Between a drone's motor and its plastic pod lies this seat, which carries the thrust and sheds heat from the motor and the speed controller. The pod's deck, 2.5 mm thick, is the datum, centred on the motor's axis. The motor stands on four feet 6 mm above it, with M4 threads on a 36 mm circle, in line with the arm and square to it. Four M3 screws come up through the deck on a 49 mm circle, at 45° to the arm. The deck has a central opening of 26.3 mm, and an O-ring of 58 mm bore lies in its top. Two slots cross the opening, in line with the arm and square to it, 8.6 mm wide and out to a radius of 22.3 mm; they take the heads of the M4 screws, which bear on the seat's underside. The controller's thermal pad, 19 x 15 mm, waits 3 mm below the datum. The pod leaves a diameter of 68 mm. Thrust peaks at 57 N and torque at 2.2 N·m; the controller carries about 14 A in hover, in rain and downwash. The need is 480 a year.

Heat and a firm footing both ask for metal. I turn the seat from 6061, then mill the fins and pockets; it is light, conducts well and takes an anodised finish.

The disc is 67.5 mm across at the deck and slopes to 54 mm at the motor's feet, 6 mm up. A boss of 26 mm passes through the deck and meets the thermal pad 3 mm below. Round the slope, 48 slots, 1.5 mm wide and 3.5 mm deep, give the downwash more surface.

The M3 holes are tapped in the seat itself. At peak thrust each screw gains only 57 / 4 = 14 N, so the middle can be thinned. A well of 22 mm leaves 2 mm of floor, and four pockets above and eight recesses below leave 1.5 mm. The recesses end at a radius of 26 mm, so the O-ring at 29 mm meets a plain face.

The part in CadQuery (millimetres):

```python
"""Motor seat. Carries the motor and sheds the heat of stator and speed controller."""

import math
import cadquery as cq

POD_DECK = -2
SEAT_TOP, SEAT_TOP_D, SEAT_D, SEAT_BOSS_D, SEAT_BOSS_H, SEAT_PCD = 4, 54, 67.5, 26, 3, 49
FINS, FIN_SLOT, FIN_ROOT_D, FIN_DEPTH = 48, 1.5, 56, 3.5
SEAT_WELL, SEAT_POCKET, SEAT_POCKET_PCD = (22, 7), (11, 4.5), 31  # diameter and depth
SEAT_RECESS, SEAT_RECESS_PCD, SEAT_RECESSES = (7.5, 4.5), 45, 8  # in the underside
MOTOR_PCD = 36
CLEAR = {2.2: 2.6, 2.5: 2.9, 3: 3.4, 4: 4.5, 6: 6.4}


def bolt_circle(d, count=4, start=45):
    turns = [math.radians(start + k * 360 / count) for k in range(count)]
    return [(d / 2 * math.cos(t), d / 2 * math.sin(t)) for t in turns]


SEAT_RECESS_PLACES = bolt_circle(SEAT_RECESS_PCD, SEAT_RECESSES, 180 / SEAT_RECESSES)


def seat_outline():
    boss = SEAT_BOSS_D / 2
    return [(boss - 0.4, -SEAT_BOSS_H), (boss, 0.4 - SEAT_BOSS_H), (boss, 0), (SEAT_D / 2, 0), (SEAT_D / 2, 0.6), (SEAT_TOP_D / 2, SEAT_TOP - POD_DECK)]


height = SEAT_TOP - POD_DECK
seat = (
    cq.Workplane("XZ")
    .polyline(seat_outline() + [(0, height), (0, -SEAT_BOSS_H)])
    .close()
    .revolve(360, (0, 0, 0), (0, 1, 0))
)
seat = (
    seat.copyWorkplane(cq.Workplane("XY", origin=(0, 0, height)))
    .polarArray(FIN_ROOT_D / 2 + 5, 180 / FINS, 360, FINS)
    .slot2D(10 + FIN_SLOT, FIN_SLOT)
    .cutBlind(-FIN_DEPTH)
    .pushPoints([(0, 0)])
    .hole(*SEAT_WELL)
    .pushPoints(bolt_circle(SEAT_POCKET_PCD))
    .hole(*SEAT_POCKET)
    .pushPoints(bolt_circle(MOTOR_PCD, start=0))
    .hole(CLEAR[4])
    .pushPoints(bolt_circle(SEAT_PCD))
    .hole(3)
)
seat = (
    seat.copyWorkplane(cq.Workplane("XY"))
    .pushPoints(SEAT_RECESS_PLACES)
    .circle(SEAT_RECESS[0] / 2)
    .cutBlind(SEAT_RECESS[1])
)

result = seat
```
